A sliding boom sets the height of an inversion table. Outside, its mouth bearing guides it; this part must guide its inner end, inside the bed's spine.

- Spine: square tube, 36 mm inside.
- Boom: square tube, 32 mm outside and 25 mm inside.
- Both tubes have an inside weld bead up to 1 mm high, in the middle of one wall. Which wall varies.
- An M6 screw enters the boom's left wall 14 mm from its end and reaches 10 mm in from the outer face. It may also hold this part.
- Side load on the spine's front or back wall: 1,150 N with the user on the footrest at the longest setting.
- Slides dry and without rattling, a few times a week.
- 10,000 a year.

Steel on painted steel would scrape and bind, so the part is acetal, which slides dry. It is a stepped plug: a head that runs in the spine and a shank that sits in the boom.

The head is 35.3 mm square and 16 mm long, with 0.35 mm of play on each side. Less corners and groove, a face is about 21 × 16 mm, but the draft takes its free end 0.17 mm off the spine's wall. The load therefore lands beside the shoulder, where the 3 mm floor backs the face. On a strip of 21 × 3 mm, 1,150 N makes 18 MPa, well under acetal's yield stress of about 65 MPa. The shank is 24.3 mm square and 26 mm long, and the boom's end meets the head's shoulder.

All four sides of both steps have a groove 8 mm wide and 1 mm deep, so the weld beads pass whichever wall they are on.

Injection moulding suits the shape. Both steps are hollow with 3 mm walls and share a 3 mm floor, so they cool evenly; draft is 0.6°. A 6.6 mm cross hole, drilled 14 mm down the shank, takes the M6 screw.

The part in FreeCAD (millimetres):

```python
"""Slider. Plugs the boom's inner end, where the stop screw holds it."""

import math

import FreeCAD as App
import Part
from FreeCAD import Vector

WALL = 2
FLOOR_D = 38
M6_HOLE = 6.6
SLEEVE = 40
SLIDER_HEAD, SLIDER_SHANK, SLIDER_WALL, SLIDER_PLAY, SEAM = 16, 26, 3, 0.35, (8, 1)
STOP_DOWN = 14
BOOM = 32
BOOM_WALL = 3.5
DRAFT = 0.6
NEAR_SHARP = 0.01


def bore(d, length=2 * FLOOR_D):
    """A cutter along x."""
    return Part.makeCylinder(d / 2, length, Vector(-length / 2, 0, 0), Vector(1, 0, 0))


def rectangle(width, depth, z):
    x, y = width / 2, depth / 2
    return Part.makePolygon(
        [Vector(x, y, z), Vector(-x, y, z), Vector(-x, -y, z), Vector(x, -y, z), Vector(x, y, z)]
    )


def rounded_rectangle(width, depth, radius, z):
    x, y = width / 2 - radius, depth / 2 - radius
    arcs = [
        Part.makeCircle(radius, Vector(sx * x, sy * y, z), Vector(0, 0, 1), start, start + 90)
        for sx, sy, start in [(1, 1, 0), (-1, 1, 90), (-1, -1, 180), (1, -1, 270)]
    ]
    edges = []
    for arc, following in zip(arcs, arcs[1:] + arcs[:1]):
        edges += [arc, Part.makeLine(arc.Vertexes[-1].Point, following.Vertexes[0].Point)]
    return Part.Wire(edges)


def drafted_block(width, depth, radius, z, length):
    """A rounded block from height z, narrowing along its signed length."""
    inset = abs(length) * math.tan(math.radians(DRAFT))
    start = rounded_rectangle(width, depth, radius, z)
    end = rounded_rectangle(width - 2 * inset, depth - 2 * inset, radius - inset, z + length)
    return Part.makeLoft([start, end], True, True)


def on_four_sides(shape, distance):
    """Copies of a shape around z, at a distance from it."""
    moved = shape.translated(Vector(distance, 0, 0))
    return [moved.rotated(Vector(0, 0, 0), Vector(0, 0, 1), angle) for angle in (0, 90, 180, 270)]


def slider_blank():
    """A hollow head runs in the sleeve, a hollow shank sits in the boom; grooves pass the tubes' seams."""
    side = SLEEVE - 2 * WALL - 2 * SLIDER_PLAY
    # the grooves widen towards the head's open end, and their inner corners round out from near sharp
    spread = 2 * SLIDER_HEAD * math.tan(math.radians(DRAFT))
    groove = drafted_block(
        2 * SEAM[1] + spread, SEAM[0] + spread, NEAR_SHARP + spread / 2, SLIDER_HEAD, -SLIDER_HEAD
    )
    hollow = side - 2 * SLIDER_WALL
    head = (
        drafted_block(side, side, SLIDER_WALL, 0, SLIDER_HEAD)
        .cut(on_four_sides(groove, side / 2))
        .cut(drafted_block(hollow, hollow, 1.5, SLIDER_HEAD, SLIDER_WALL - SLIDER_HEAD))
    )

    side = BOOM - 2 * BOOM_WALL - 2 * SLIDER_PLAY
    # the grooves widen towards the shank's free end
    spread = 2 * SLIDER_SHANK * math.tan(math.radians(DRAFT))
    groove = Part.makeLoft(
        [
            rectangle(2 * SEAM[1] + spread, SEAM[0] + spread, -SLIDER_SHANK),
            rectangle(2 * SEAM[1], SEAM[0], 0),
        ],
        True,
        True,
    )
    hollow = side - 2 * SLIDER_WALL
    shank = (
        drafted_block(side, side, SLIDER_WALL, 0, -SLIDER_SHANK)
        .cut(on_four_sides(groove, side / 2))
        .cut(drafted_block(hollow, hollow, 1.5, -SLIDER_SHANK, SLIDER_SHANK))
    )
    return head.fuse(shank).removeSplitter()


result = slider_blank().cut(bore(M6_HOLE).translated(Vector(0, 0, -STOP_DOWN)))
Part.show(result)
```
